A safety laser scanner of 1.15 kg hangs head down in a corner of a mobile robot, and its beam must be set level on the finished machine. This part joins it to a horizontal 6 mm steel plate; measured from the scanner's flat back, the plate has 3 mm locating holes 18 mm behind it at ±39 mm and 51 mm behind it on the centre line, and M5 threads 25 mm behind at ±28 mm and 39 mm behind on the centre line. The scanner has two M5 threads in its back, 44 mm apart and 70 mm above the plate's upper face. The robot crosses 10 mm steps indoors, and 1,000 are needed a year.

The scanner must be located and levelled by the same joint. Three M5 screws with cone points, threaded through the foot, stand in the plate's three holes: they fix the position, and turning them tilts the beam. An eighth of a turn lifts 0.1 mm, which over the 33 mm between front and rear points is 0.17 degrees. Three clamp screws beside them pull the foot down through 6 mm holes that allow the tilt. The foot floats 1.5 mm above the plate, so the clamps bend it, and I have them tightened with a torque screwdriver to 1.5 N·m only, counted over the drag of their nylon patches. That figure goes on the drawing and into the instructions for levelling. Each then pulls with about 1.5 kN; the rear point bears 1.6 kN, which 12 mm away, at the rear clamp's hole, bends the foot by 19,000 N·mm, or 145 MPa. The usual 5 N·m for an M5 screw would give some 480 MPa, and mild steel yields at 235. The light pull is enough: five times gravity on the scanner, 73 mm in front of the front points, takes only 125 N off the rear point's 1.6 kN, and the patches keep the screws from working loose.

I fold the bracket from 4 mm mild steel, laser cut, tapped and powder coated. The thickness gives the M5 thread five turns and keeps the upright stiff. With the weight taken 55 mm out, five times gravity bends it by 3,100 N·mm, or 18 MPa across its 64 mm width.

The upright is 80.5 mm high and ends 12 mm above the scanner's screws. The foot tapers toward the single rear point.

The part in CadQuery (millimetres):

```python
"""Scanner bracket."""

import math
import cadquery as cq

LEDGE_Z = 177
WALL = 3
SCANNER_Z = 169
SCANNER_BACK = 55
SCANNER_SCREW_W, SCANNER_SCREW_Z, SCANNER_BRACKET_T, SCANNER_LIFT = 44, 75, 4, 1.5
SCANNER_JACKS, SCANNER_CLAMPS = [(-73, -39), (-73, 39), (-106, 0)], [(-80, -28), (-80, 28), (-94, 0)]  # from the scanner's axis, which lies SCANNER_BACK in front of its back: along the middle of its sweep, and across it
PLATE = 6
CORNER_PLATE_Z = LEDGE_Z - WALL - PLATE
CLEAR = {3: 3.4, 4: 4.5, 5: 5.5, 8: 9, 10: 11}
SIDES = (-1, 1)


def outline(points, height):
    """A plate through the points (x, y); a point (x, y, r) is rounded."""
    plate = cq.Workplane("XY").polyline([p[:2] for p in points]).close().extrude(height)
    for x, y, radius in (p for p in points if len(p) == 3):
        plate = plate.edges("|Z").edges(cq.selectors.NearestToPointSelector((x, y, height / 2))).fillet(radius)
    return plate


SCANNER_FOOT_Z = CORNER_PLATE_Z + PLATE + SCANNER_LIFT


def on_scanner_foot(points):
    return [(along + SCANNER_BACK, across) for along, across in points]


def make_scanner_bracket():
    """Its upright lies behind x = 0, the scanner's flat back; z = 0 is the foot's underside, 1.5 above the plate. Three pointed screws in its foot stand in holes of a corner plate: they locate the scanner and level its beam."""
    t, half, edge = SCANNER_BRACKET_T, SCANNER_SCREW_W / 2 + 10, 7
    _, (front, wide), (back, _) = on_scanner_foot(SCANNER_JACKS)
    side = [(-2 * t, half), (front + edge, half), (front + edge, wide + edge, 4), (front - 4, wide + edge, 5), (back - edge, edge, 6)]
    foot = (
        outline([*side, *[(x, -y, *r) for x, y, *r in reversed(side)]], t)
        .faces(">Z").workplane(origin=(0, 0, 0))
        .pushPoints(on_scanner_foot(SCANNER_JACKS)).hole(5)
        .faces(">Z").workplane(origin=(0, 0, 0))
        .pushPoints(on_scanner_foot(SCANNER_CLAMPS)).hole(CLEAR[5] + 0.5)  # clamp screws: 1.5 N m over their patches' drag; 5 N m would bend the foot for good
    )

    top = SCANNER_Z + SCANNER_SCREW_Z + 12 - SCANNER_FOOT_Z
    mid = math.sqrt(0.5)
    upright = (
        cq.Workplane("XZ")
        .moveTo(-2 * t, 0)
        .threePointArc((-2 * t + 2 * t * mid, 2 * t - 2 * t * mid), (0, 2 * t))
        .lineTo(0, top)
        .lineTo(-t, top)
        .lineTo(-t, 2 * t)
        .threePointArc((-2 * t + t * mid, 2 * t - t * mid), (-2 * t, t))
        .close()
        .extrude(half, both=True)
        .faces(">X").workplane(origin=(0, 0, 0))
        .pushPoints([(s * SCANNER_SCREW_W / 2, SCANNER_Z + SCANNER_SCREW_Z - SCANNER_FOOT_Z) for s in SIDES])
        .hole(CLEAR[5])
    )
    return foot.union(upright)


result = make_scanner_bracket()
```
